- Sits on the rear end of one stator tooth, keeps the coil off the steel and holds the coil's two terminals.
- Datum: the tooth stack's end face; radii from the motor's axis.
- Tooth: 3 mm wide from radius 12.3 to 16.4 mm. Its shoe inside that is 4.7 mm wide and starts at 11.5 mm. The yoke lies outside; teeth repeat every 30°.
- Stack: a 1 mm hole at radius 17 mm, and a 1 mm recess 0.15 mm deep at 13.9 mm, both on the centre line.
- Film liners on both flanks run on 1.8 mm past the end face.
- Coil: 0.28 mm enamelled wire, built up 1.4 mm at the inside and 1.7 mm at the yoke, wound on the tooth with this part in place.
- Terminals: 0.8 mm pins with knurled feet, at radius 17.3 mm, 2 mm either side of centre. Their collars start at 4.3 mm; three turns of wire wrap below.
- A circuit board lies at 4.7 mm.
- Later buried in hot moulding compound. 1.2 million a year.

At 1.2 million a year this is a moulding. Glass-filled PBT stays stiff under the wire and in the hot compound. It parts at its seating face.

The saddle is exactly as wide as the tooth, so the liners run on over it without a step. It is 2.2 mm high, more than their 1.8 mm, and its top edges are rounded to 0.5 mm for the wire. The inner cheek rises to 3.7 mm, just above the coil's 3.6 mm there.

The outer cheek stops at 3.2 mm. That leaves 1.1 mm below the collars for three turns of wire, about 0.9 mm. Its pin holes are 0.79 mm wide and 2 mm deep; a tighter hole would split the cheek. A 0.5 mm slot beside a central tongue leads the coil's start down to the first layer.

A 1.04 mm peg, 2 mm long, grips the stack's hole. A short stub in the recess stops the part from turning.

The part in CadQuery (millimetres):

```python
"""Rear insulator. Its outer cheek carries the two terminal pins, and a slot that leads the coil's start down to the first layer."""

import cadquery as cq

LEAD_IN = 0.3
CRUSH = 0.04  # goes on the peg, which grips, and comes off the stub, which slips in
SHEET = 0.35
BORE_R = 11.5
TOOTH_W = 3
SHOE_W = 4.7
SLOT_IN = 12.3
SLOT_OUT = 16.4
PEG_AT, PEG_D, PEG_L = 17, 1, 2
LOCK_D, LOCK_H, TOOTH_LOCKS = 1, 0.2, [(13.9, 0), (17.4, 3), (17.4, -3)]  # half-sheared interlocks
SADDLE_H, SADDLE_R, CHEEK_H = 2.2, 0.5, 3.7
OUTER_CHEEK_W, OUTER_CHEEK_T = 7.4, 1.8
TERMINAL_D = 0.8
TERMINAL_PITCH = 4
TERMINAL_SEAT = 3.2
TERMINAL_SUNK = 2
TERMINAL_GRIP = 0.01  # the pin's knurl holds it; a tighter hole would split the cheek
CHEEK_TONGUE_W, START_SLOT_W = 1.2, 0.5
TERMINALS = [(SLOT_OUT + OUTER_CHEEK_T / 2, side * TERMINAL_PITCH / 2) for side in (-1, 1)]


def rounds(d, start, end, at):
    """Round bosses or holes along z."""
    return cq.Workplane("XY").workplane(offset=start).pushPoints(at).circle(d / 2).extrude(end - start)


def bobbin_end(outer_cheek_h):
    """Sits on a tooth's end: a saddle for the coil between two cheeks, all flush with the slot's walls, so that the liner runs on over them."""
    on_tooth = (False, True, False)
    saddle = (
        cq.Workplane("XY", origin=(SLOT_IN, 0, 0))
        .box(SLOT_OUT - SLOT_IN, TOOTH_W, SADDLE_H, centered=on_tooth)
        .edges("|X and >Z")
        .fillet(SADDLE_R)
    )
    inner_cheek = (
        cq.Workplane("XY")
        .box(SLOT_IN, SHOE_W, CHEEK_H, centered=on_tooth)
        .cut(cq.Workplane("XY").circle(BORE_R).extrude(CHEEK_H))
    )
    outer_cheek = cq.Workplane("XY", origin=(SLOT_OUT, 0, 0)).box(
        OUTER_CHEEK_T, OUTER_CHEEK_W, outer_cheek_h, centered=on_tooth
    )
    tongue = cq.Workplane("XY", origin=(SLOT_OUT, 0, 0)).box(
        OUTER_CHEEK_T, CHEEK_TONGUE_W, CHEEK_H, centered=on_tooth
    )
    peg = rounds(PEG_D + CRUSH, -PEG_L, 0, [(PEG_AT, 0)]).faces("<Z").edges().chamfer(LEAD_IN / 2)
    stub = rounds(LOCK_D - CRUSH, LOCK_H - SHEET, 0, TOOTH_LOCKS[:1])  # clocks it in the interlock
    return saddle.union(inner_cheek).union(outer_cheek).union(tongue).union(peg).union(stub)


start_slot = cq.Workplane("XY", origin=(SLOT_OUT, -(CHEEK_TONGUE_W + START_SLOT_W) / 2, SADDLE_H)).box(
    OUTER_CHEEK_T, START_SLOT_W, CHEEK_H, centered=(False, True, False)
)

result = (
    bobbin_end(TERMINAL_SEAT)
    .cut(rounds(TERMINAL_D - TERMINAL_GRIP, TERMINAL_SEAT - TERMINAL_SUNK, TERMINAL_SEAT, TERMINALS))
    .cut(start_slot)
)
```
